Two clamp shafts hold a box on live trunking. While the door is shut neither may turn; while either is open the door mustn't shut. Design the sliding part that links them.

Datum is midway between the shafts, up positive. Shafts: at ±133.2, 10.2 diameter with flats 8 apart, upright when clamped and level when open. The part lies on a steel shelf 332 long, with 26 of width free, and 3.3 of thickness under the shafts' levers.

The door's striker, 3 thick and 40 high, centred 4 right and 15.5 up, comes through it and lifts it 8 by a ramp. It swings in with the door, so its tip enters centred 4 left. A coil spring 9 in diameter, half sunk in a window in the shelf, returns it; its fixed upper end is at -25.5, and it is 24 long when lifted, pushing 17 N. With the door open, an 8 mm padlock hole in the shelf at 50.5 must line up. A forced door lifts with 320 N. Make 2,000 a year.

One flat plate can do all of this with holes. It is 21 x 308 mm, laser-cut from 1.9 mm S235 and zinc plated, which leaves 1.4 mm free above it.

Each shaft gets a keyhole. With the plate down, a 10.6 mm round hole lets the shaft turn. Lifted 8 mm, a slot 8.4 mm wide closes on the flats with 0.2 mm a side. If a shaft is open, its 10.2 mm width can't enter the slot, so the plate stays down and the striker is blocked.

The striker passes through a window of 14 x 42 mm and lifts its upper edge. The strips beside it are the weakest section. Their middles are 17.5 mm apart and the striker bears 4 mm off centre, so the nearer strip takes 320 x 12.75 / 17.5 = 233 N. Over 3.5 x 1.9 mm that is 35 MPa, and S235 yields at 235.

The spring lies in a window of its own, with a 4 mm tongue that enters the coil. The padlock hole is at 58.5 mm, so that it drops to 50.5 when the door opens.

CAD program (OpenSCAD, mm):

```openscad
// Slider. The striker lifts it until its keyholes hold the flats of both shafts. An open clamp bars it, and so the door.
//
// So does a padlock through it and the shelf, which locks the isolator off.

$fn = 96;

PLATE = 1.9;
SHAFT_FLATS = 8;
TRUNK_Z = 220;
TRUNK_H = 240;
BUSH_D = 25.4;
THROW = 8;
TRUNK_PLAY = 1;
CLAMP_SPAN = TRUNK_H + BUSH_D + TRUNK_PLAY;
CLAMP_Z = TRUNK_Z - TRUNK_PLAY / 2;
JOURNAL_D = 10.2;
STRIKER_Z = 235;
STRIKER_W = 40;
WINDOW_W = 14;
PADLOCK_Z = 270;
PADLOCK_D = 8;
COIL_Z = 170;
COIL_D = 9;
COIL_L = 24;

function both_sides(points) = concat(
    [for (i = [len(points) - 1 : -1 : 0]) [-points[i][0], points[i][1]]],
    points
);

module rounded_rectangle(w, h, r) {
    offset(r = r)
        square([w - 2 * r, h - 2 * r], center = true);
}

module keyhole() {
    square([SHAFT_FLATS + 0.4, JOURNAL_D + 3], center = true);
    translate([0, THROW])
        circle(r = JOURNAL_D / 2 + 0.2);
}

module spring_window() {
    polygon(both_sides([
        [2, 4],
        [2, 0],
        [COIL_D / 2 + 0.3, 0],
        [COIL_D / 2 + 0.3, COIL_L + THROW + 1]
    ]));
}

linear_extrude(height = PLATE)
    difference() {
        rounded_rectangle(21, CLAMP_SPAN + 42, 3);
        for (y = [-CLAMP_SPAN / 2, CLAMP_SPAN / 2])
            translate([0, y])
                keyhole();
        translate([0, STRIKER_Z - CLAMP_Z - 1])
            square([WINDOW_W, STRIKER_W + 2], center = true);
        translate([0, COIL_Z - CLAMP_Z])
            spring_window();
        translate([0, PADLOCK_Z + THROW - CLAMP_Z])
            circle(d = PADLOCK_D);
    }
```
